This pinion is the slow half of a two-step gear in a servo. It turns on a fixed, hardened 1.5 mm pin (h6) at about 1,230 rpm, in grease.

Take the lower thrust face as z = 0; the upper one is at z = 5.5, and the gear needs 0.1 mm of end play. It drives a wheel of 37 teeth, module 0.4, 25 degrees, shift -0.34, tip diameter 15.3 mm, whose axis is 9.5 mm away and whose teeth lie between z = 3.05 and 5.25. The ratio is 3.7:1.

It is itself driven by a larger wheel, whose hub surrounds it from z = 0.1 to 2.6 and is 8 mm across up to z = 1, and 6.4 mm above that. That joint must carry the same torque as the teeth: 0.47 N m at stall, now and then. The output is 5,000 servos a year, with one pinion in each.

With 37 teeth on the wheel, the ratio calls for 10 here. Unshifted, their root circle would be 3 mm and leave 0.75 mm of metal over the pin's bore. A shift of +0.6 raises it to 3.48 mm and the rim to 0.98 mm, and thickens the tooth roots.

The part is 5.4 mm long, which gives the 0.1 mm of end play. The upper 2.8 mm are full teeth, 5.15 mm across, and cover the wheel's face at both ends. Over the lower 2.6 mm the same teeth are turned down to 4.4 mm. They key the driving hub, which leaves that hub about 1 mm of wall in its narrower upper part, and the step above stops it.

I turn it from stainless 420, hob the teeth in one pass along the whole length, harden it and grind the ends and spigot. The bore is 1.51 mm. It is lapped after the hub is pressed on, because the press closes it slightly.

The model, in CadQuery:

```python
"""Second pinion."""

import math
import cadquery as cq


class Gear:
    def __init__(self, module, teeth, shift, tip_d, face, angle, backlash):
        self.module = module
        self.teeth = teeth
        self.shift = shift
        self.tip_d = tip_d
        self.face = face
        self.angle = angle
        self.backlash = backlash  # the backlash comes off each tooth


SMALL_LEAD_IN = 0.2
SECOND_PINION = Gear(0.4, 10, 0.6, 5.15, 2.8, 25, 0.015)
SECOND_SPIGOT = (4.4, 2.6)
END_PIN_D = 1.5
PIN_PLAY = 0.01


def polar(radius, degrees):
    return radius * math.cos(math.radians(degrees)), radius * math.sin(math.radians(degrees))


def root_d(gear):
    return gear.module * (gear.teeth - 2.5 + 2 * gear.shift)


def half_tooth(gear, radius):
    """Half the angle that a tooth fills at this radius, in degrees."""
    angle, pitch_r = math.radians(gear.angle), gear.module * gear.teeth / 2
    at = math.acos(min(pitch_r * math.cos(angle) / radius, 1))
    thickness = gear.module * (math.pi / 2 + 2 * gear.shift * math.tan(angle)) - gear.backlash
    return math.degrees(thickness / (2 * pitch_r) + math.tan(angle) - angle - math.tan(at) + at)


def tooth_gaps(gear, length):
    """All gaps of a gear, with round roots; a tooth stands on +x."""
    root, out, half_pitch = root_d(gear) / 2, gear.tip_d / 2 + 0.02, 180 / gear.teeth
    radii = [root + 0.45 * gear.module + (out - root - 0.45 * gear.module) * k / 4 for k in range(5)]
    left, right = ([polar(r, half_pitch + side * (half_pitch - half_tooth(gear, r))) for r in radii] for side in (-1, 1))
    gap = (
        cq.Workplane("XY")
        .moveTo(*left[0])
        .spline(left[1:], includeCurrent=True)
        .threePointArc(polar(out, half_pitch), right[-1])
        .spline(right[-2::-1], includeCurrent=True)
        .threePointArc(polar(root, half_pitch), left[0])
        .close()
        .extrude(length)
        .val()
    )
    return cq.Workplane("XY").polarArray(0, 0, 360, gear.teeth).eachpoint(lambda loc: gap.moved(loc))


def turned(profile):
    """A solid turned about z from the (diameter, z) corners of its half section."""
    points = [(d / 2, z) for d, z in profile]
    return cq.Workplane("XZ").polyline(points).close().revolve(360, (0, 0, 0), (0, 1, 0))


def pinion_profile(gear, spigot):
    """Outside of a pinion's blank, from the spigot's end to the other, as (diameter, z)."""
    d, length = spigot
    return [(d - 2 * SMALL_LEAD_IN, 0), (d, SMALL_LEAD_IN), (d, length), (gear.tip_d, length), (gear.tip_d, length + gear.face)]


gear = SECOND_PINION
spigot = SECOND_SPIGOT
pin_d = END_PIN_D

length, bore = spigot[1] + gear.face, pin_d + PIN_PLAY
blank = turned([(bore, 0), *pinion_profile(gear, spigot), (bore, length)])

result = blank.cut(tooth_gaps(gear, length))
```
